Something has to stop each large wheel of a pump cart from sliding inward and rubbing on the frame. The part sits loose on the 16 mm axle, between the frame tube and the wheel.

Measured along the axle from the cart's middle, the tube's outer face is at 245 mm and the wheel's hub starts at 280 mm. Leave the wheel 0.5 mm of play. The hub is 46 mm across. The tube's hole is 16.5 mm, and the flat of its face reaches only 11 mm below the axle's centre before the corner rounds off.

When the loaded cart is dragged sideways, the wheel pushes inward with about 400 N. The floor may be wet. Two go on each cart, so 400 a year.

This is a short length of tube and needs nothing more. It is sawn from standard half-inch steel pipe, 21.3 mm outside with a 2.3 mm wall, then tumbled to take off the burrs and zinc-plated against wet floors.

The length is the gap less the play: 280 − 245 − 0.5 = 34.5 mm.

The pipe's 16.7 mm bore slides over the 16 mm axle without machining. Its outside radius of 10.65 mm stays on the flat of the frame tube, which ends 11 mm below the axle. A larger pipe would ride on the rounded corner and sit askew.

The side load is small for it: 400 N on 137 mm² of end face is 3 MPa.

CAD program (CadQuery, mm):

```python
"""Wheel spacer."""

import cadquery as cq

TUBE = 32
BOW_Y = 293
REAR_Y = BOW_Y - 2 * TUBE
WHEEL_W = 48
WHEEL_Y = 304
WHEEL_PLAY = 0.5
SPACER_D, SPACER_WALL, SPACER_L = 21.3, 2.3, WHEEL_Y - WHEEL_W / 2 - WHEEL_PLAY - REAR_Y - TUBE / 2  # 1/2 in pipe

outside = SPACER_D
bore = SPACER_D - 2 * SPACER_WALL
length = SPACER_L

result = cq.Workplane("XY").circle(outside / 2).circle(bore / 2).extrude(length)
```
